Each driven wheel of a garden robot turns on a spindle that needs its own sealed bearings, so that the gearmotor feels torque only. Design the housing that holds them; 40,000 a year. z runs outward from the gearmotor's face.

- Body: a spigot of 45 mm ending at z 0, with an O-ring 45 × 2 round it; four bosses for 3.5 mm screws at ±28 × ±16, also at z 0.
- Motor plate: 45 × 1.21 mm, on the spigot's end, with four 3.1 mm holes at 19 mm radius. Screw heads on it reach 16.8 mm radius and z 3.6.
- Bearings: two 6001, 28 × 8, from z 6 to 22.
- Shaft seal: 22 × 7, from z 23.
- Wheel hub: turns from z 33 outward.

The wheel pushes with up to 120 N at z 36, and the motor plate turns with up to 5.8 N m. Mud, rain and fertiliser reach the outside.

The outer bearing sees 120 × 26 / 8 = 390 N, so its seat must be true and must stay so in the wet. PBT-GF30 is stiff and takes up little water. It is injection moulded for the shape. A moulded seat needs draft, though, which would tilt the bearings, so the seat is then bored to 27.94 mm: a light press fit for 28.

Outside, the housing steps down from skirt to bearings to seal, with walls of 2 to 4 mm, and ends at z = 32, clear of the hub. A lip of 14 mm bore in front of the seal keeps it in and shields it from grass.

The skirt goes over the spigot and leaves 1.6 mm for the 2 mm O-ring, a squeeze of 20%. Inside it, a shoulder clamps the motor plate by its rim, and four pins of 2.9 mm take the torque at 76 N each.

Four ears carry the screws, and four ribs brace the bearing seat to the flange.

The model, in CadQuery:

```python
"""Bearing housing."""

import math
import cadquery as cq

WALL = 3.0
DRAFT = 0.6  # bosses, ribs and bores
BIG_CLEAR = 3.9
PLATE_T = 1.21
PLATE_R = 22.5
PLATE_PIN_R = 19.0
DRIVE_SCREWS = [(x, y) for x in (-28.0, 28.0) for y in (-16.0, 16.0)]
BEARING_OD = 28.0
BEARING_W = 8.0
BEARING_Z = 6.0
SEAL_OD, SEAL_W, SEAL_Z = 22.0, 7.0, 23.0


def side_prism(points, half_width=400.0):
    """An outline in (x, z), drawn out to both sides."""
    return cq.Workplane("XZ").polyline(points).close().extrude(half_width, both=True)


def slope(length, degrees=DRAFT):
    return abs(length) * math.tan(math.radians(degrees))


def turned(*points):
    """A solid of revolution about z, from its (radius, z) outline."""
    return cq.Workplane("XZ").polyline(points).close().revolve(360, (0, 0, 0), (0, 1, 0))


def peg(d, root, tip, draft=DRAFT):
    """A drafted boss or core, d across at its tip."""
    return turned((0, root), (d / 2 + slope(tip - root, draft), root), (d / 2, tip), (0, tip))


def bore(d, mouth, end, lead=0.4):
    """A plain hole with a lead-in at its mouth."""
    way = math.copysign(lead, end - mouth)
    return turned((0, mouth), (d / 2 + lead, mouth), (d / 2, mouth + way), (d / 2, end), (0, end))


def block(xs, ys, root, tip, corner=0.0, draft=1.0):
    """A drafted block, of the given size at its root."""
    sections = []
    for z, less in ((0, 0), (tip - root, slope(tip - root, draft))):
        section = cq.Sketch().rect(abs(xs[1] - xs[0]) - 2 * less, abs(ys[1] - ys[0]) - 2 * less)
        if corner:
            section = section.vertices().fillet(max(corner - less, 0.2)).reset()
        sections.append(section.moved(cq.Location((0, 0, z))))
    return (
        cq.Workplane("XY", origin=(sum(xs) / 2, sum(ys) / 2, root))
        .placeSketch(*sections)
        .loft(ruled=True)
    )


def span(half, middle=0.0):
    return middle - half, middle + half


HOUSING_SEAT, HOUSING_BORE = (BEARING_Z - 1, BEARING_Z + 2 * BEARING_W), BEARING_OD - 0.06


def housing_moulding():
    """Seats for two 6001 bearings and a 12 x 22 x 7 seal; its skirt takes the body's spigot and an O-ring."""
    seat, seal, end, (mouth, shoulder) = BEARING_OD / 2, SEAL_OD / 2, SEAL_Z + SEAL_W, HOUSING_SEAT
    housing = turned(
        (0, -7), (26.3, -7), (26.4, 0), (26.3, 4.2), (20.6, 4.2), (20.5, mouth + 2.2),
        (seat + 3.3, mouth + 2.2), (seat + 3.05, shoulder + 2.8), (seal + 3, shoulder + 2.8),
        (seal + 2.9, end + 2), (0, end + 2),
    )
    for x, y in DRIVE_SCREWS:
        lug = block((15, math.hypot(x, y) + 4.6), span(4.6), 0, WALL, 4.5)
        housing = housing.union(lug.rotate((0, 0, 0), (0, 0, 1), math.degrees(math.atan2(y, x))))

    rib = side_prism([(15, 3), (25.5, 3), (16.5, shoulder - 2), (15, shoulder - 2)], 1.0).intersect(
        block((0, 30), span(1.0), 3, shoulder - 1, draft=DRAFT)
    )
    for angle in (0, 90, 180, 270):
        housing = housing.union(rib.rotate((0, 0, 0), (0, 0, 1), angle))

    housing = housing.cut(turned(
        (0, -7), (24.5, -7), (24.1, -6.5), (24.1, -4), (PLATE_R + 0.2, -4), (PLATE_R + 0.15, PLATE_T),
        (17.5, PLATE_T), (17.4, mouth - 0.8), (seat + 0.6, mouth - 0.8), (seat - 0.15, mouth + 0.4),
        (seat - 0.35, shoulder), (seal + 1.4, shoulder), (seal, SEAL_Z), (seal, end), (7, end),
        (7, end + 2), (0, end + 2),
    ))

    pin = peg(2.9, PLATE_T, 0.1)  # pins that take the motor's torque
    for x, y in ((PLATE_PIN_R, 0), (0, PLATE_PIN_R), (-PLATE_PIN_R, 0), (0, -PLATE_PIN_R)):
        housing = housing.union(pin.translate((x, y, 0)))

    screw_hole = bore(BIG_CLEAR, WALL, 0)
    for x, y in DRIVE_SCREWS:
        housing = housing.cut(screw_hole.translate((x, y, 0)))
    return housing


housing = housing_moulding().cut(bore(HOUSING_BORE, HOUSING_SEAT[0] - 2, HOUSING_SEAT[1]))  # the seat is bored true

result = housing
```
